- Hides the screw of a folding arm's hinge on the underside of a drone, and comes off for service.
- Datum: the body's lower surface, z up into the body; x forward, y left, in mm.
- It lies in a recess 1.0 deep with corners (52, -30), (55, -26), (82, -26), (87, -31), (87, -39), (52, -39), rounded to 2. The recess has a 0.4 radius along its root. A pocket as deep as the recess, 3.6 along x and 1.6 along y, is centred on its edge at (70, -26) and takes the vestige of the plate's gate.
- The hinge screw's head, 7 across, is at (58, -31) and ends at z = 1.1.
- The body offers a pilot for a 1.6 mm screw at (73.3, -31.5), in a well 5.6 across that ends at z = 2.4. The screw's head is 3.04 across and 1.33 high.
- Nothing may stand out below the surface, as a folded arm passes there.
- Loads: handling only. Outdoors, dry, 0 to 40 °C.
- Yearly need: 300,000.

The hinge screw's head ends 1.1 mm above the surface, so the plate can be 1.0 mm thick and no more. That also fills the recess flush. I mould it in PC-ABS, with 0.15 mm of gap all round. The gate goes on the edge at x = 70, where the pocket has room for its vestige; anywhere else on the edge the vestige could jam in the gap.

The recess has a 0.4 mm radius at its root, and a sharp inner edge would ride on it and hold the plate out. A 0.25 mm chamfer clears it.

A screw head of 1.33 mm can't sink into a 1.0 mm plate. So the plate gets a boss, 5.3 mm across, that stands 1.4 mm into the body's well. The head lies in a cup 1.4 mm deep and 3.4 mm wide, just under the surface, and 1.0 mm of plastic remains beneath it for the clamping. One screw is enough, since the recess keeps the plate from turning.

The part in FreeCAD (millimetres):

```python
"""Hinge cover right."""

import FreeCAD as App
import Part
from FreeCAD import Vector
from math import radians, tan

SMALL_CLEAR = 1.8
HATCH = [(52, 30), (55, 26), (82, 26), (87, 31), (87, 39), (52, 39)]
HATCH_THICK, HATCH_WELL, HATCH_CHAMFER = 1, 1.4, 0.25
PEG = (73.3, 31.5)


def rim(points, r, inset, thick):
    """A plate on z = 0 with corners of radius r, its outline moved inward by inset."""
    outline = Part.makePolygon([Vector(x, y, 0) for x, y in points + points[:1]])
    plate = Part.Face(outline).makeOffset2D(-inset, 2).extrude(Vector(0, 0, thick))
    corners = [e for e in plate.Edges if abs(e.CenterOfMass.z - thick / 2) < 1e-4]
    return plate.makeFillet(r - inset, corners)


def post(at, z0, z1, d, draft=0):
    start, long = Vector(*at, z0), z1 - z0
    if draft:
        return Part.makeCone(d / 2, d / 2 - long * tan(radians(draft)), long, start)
    return Part.makeCylinder(d / 2, long, start)


def make_hinge_cover_left():
    part = rim(HATCH, 2, 0.15, HATCH_THICK)
    top = [e for e in part.Edges if e.CenterOfMass.z > HATCH_THICK - 1e-4]
    part = part.makeChamfer(HATCH_CHAMFER, top)
    part = part.fuse(post(PEG, HATCH_THICK, HATCH_THICK + HATCH_WELL, 5.3, 2))
    part = part.cut(post(PEG, 0, HATCH_WELL, 3.4, 2)).cut(post(PEG, 0, 3, SMALL_CLEAR))
    return part.removeSplitter()


piece = make_hinge_cover_left()

result = piece.mirror(Vector(0, 0, 0), Vector(0, 1, 0))
Part.show(result)
```
